A hollow M6 stud, 10 ± 0.2 mm long, stands out of a gripper's flat face; this part joins a rubber suction cup to it, passes the air, and must stop the cup's 2 mm top skin from being squeezed below a nominal 1.6 mm. Measured down from that skin's underside, the rubber has an 11 mm groove to 3.3 mm, a 9.5 mm bore to 5.9 mm and a cone opening to 16 mm at 9.9 mm. An aluminium plate with an 11.5 mm bore comes on over the top end, sits with that bore from 8.4 to 10.9 mm and a recess below it, 21 mm across at its floor, down to 11.7 mm, and pushes down with 42.4 N, while 13 N acts sideways at the lip, 33.5 mm down. The fitter works from below through a 26 mm opening, the work can rise to 18 mm, and 5,000 a year are needed for wet-cleaned machines.

Repeated screwing onto a stud suits brass, and C360 turns quickly from bar; nickel plating protects it in wet cleaning.

The stud seats on a flat floor 10 - 1.6 = 8.4 mm deep, so the port and not the fitter sets the squeeze. The thread is 5.4 mm long, with a 6.3 mm relief below it so that the stud runs freely to the floor. A 3 mm key fits a hexagon broached through the 4 mm floor, which is also the air passage. At 1.5 N·m the preload is about 1,250 N; the wall round the relief, 10 mm outside, sees 1,250 / 47.4 = 26 MPa.

Outside, a 14 mm flange carries the plate's load, and an 11.51 mm pilot above it is a press fit in the plate. The 10 mm waist is gripped by the 9.5 mm rubber bore. The 11 mm collar tapers to 9.2 mm, so it enters that bore before it has to stretch it, and it still passes through the plate.

The part in CadQuery (millimetres):

```python
"""Connector. The M6 port inside the head, turned onto its holder by a key through the lip. Origin: the middle of its top."""

import cadquery as cq

HEIGHT = 35.5
SHOULDER_Z = 25.6
ROOF = 2
GASKET, SQUEEZE = 2, 0.4  # rubber over the connector, and what the seated holder's face takes off it
THREAD_D = 6
STUD_L = 10  # from the holder's face, within 0.2
RELIEF_D, RELIEF_L = 6.3, 3  # takes the tap's lead, so that the stud runs freely down to the floor
PASSAGE = 3
SOCKET_AF = 3.05  # for a 3 mm key to ISO 2936: 3.02 to 3.08 when plated, as in ISO 4762
WAIST_D, COLLAR_D, COLLAR_H = 10, 11, 2.5
TIP_D, TIP_L = 9.2, 1.8  # the collar's taper starts inside the neck's bore
FLANGE_D, FLANGE_T = 14, 1.5
PRESS = 0.01  # of the pilot in the plate, both finished to IT7; their nickel adds the rest of the grip
EDGE = 0.3  # lead-in chamfers and broken edges
PLATE_T = 1.8
PLATE_BORE = 11.5
HUB_H = 1.5
DISH_H = 0.8
ROOF_Z = SHOULDER_Z - ROOF
SEAT_Z = HEIGHT - GASKET
PLATE_Z = ROOF_Z - PLATE_T
PORT_L = STUD_L - (GASKET - SQUEEZE)
THREAD_L = PORT_L - RELIEF_L
PILOT_D = PLATE_BORE + PRESS
WAIST_END = SEAT_Z - ROOF_Z - HUB_H
PILOT_END = SEAT_Z - PLATE_Z - DISH_H
CONNECTOR_L = PILOT_END + FLANGE_T

waist, collar, pilot, flange = WAIST_D / 2, COLLAR_D / 2, PILOT_D / 2, FLANGE_D / 2
thread, relief, passage = THREAD_D / 2, RELIEF_D / 2, PASSAGE / 2

# Inside, the thread, its relief, the floor and the passage; outside, flange, pilot, waist and tapered collar
connector = (
    cq.Workplane("XZ")
    .polyline([
        (thread + EDGE, 0), (thread, -EDGE), (thread, -THREAD_L), (relief, -THREAD_L), (relief, -PORT_L),
        (passage, -PORT_L), (passage, -CONNECTOR_L + EDGE), (passage + EDGE, -CONNECTOR_L),
        (flange - EDGE, -CONNECTOR_L), (flange, -CONNECTOR_L + EDGE), (flange, -PILOT_END), (pilot, -PILOT_END),
        (pilot, -WAIST_END - EDGE), (pilot - EDGE, -WAIST_END), (waist, -WAIST_END), (waist, -COLLAR_H),
        (collar - EDGE, -COLLAR_H), (collar, -COLLAR_H + EDGE), (collar, -TIP_L), (TIP_D / 2, 0),
    ])
    .close()
    .revolve(360, (0, 0, 0), (0, 1, 0))
)

# Key socket
socket = (
    cq.Workplane("XY")
    .transformed(offset=(0, 0, -CONNECTOR_L), rotate=(0, 0, 30))
    .polygon(6, SOCKET_AF, circumscribed=True)
    .extrude(CONNECTOR_L - PORT_L)
)

result = connector.cut(socket)
```
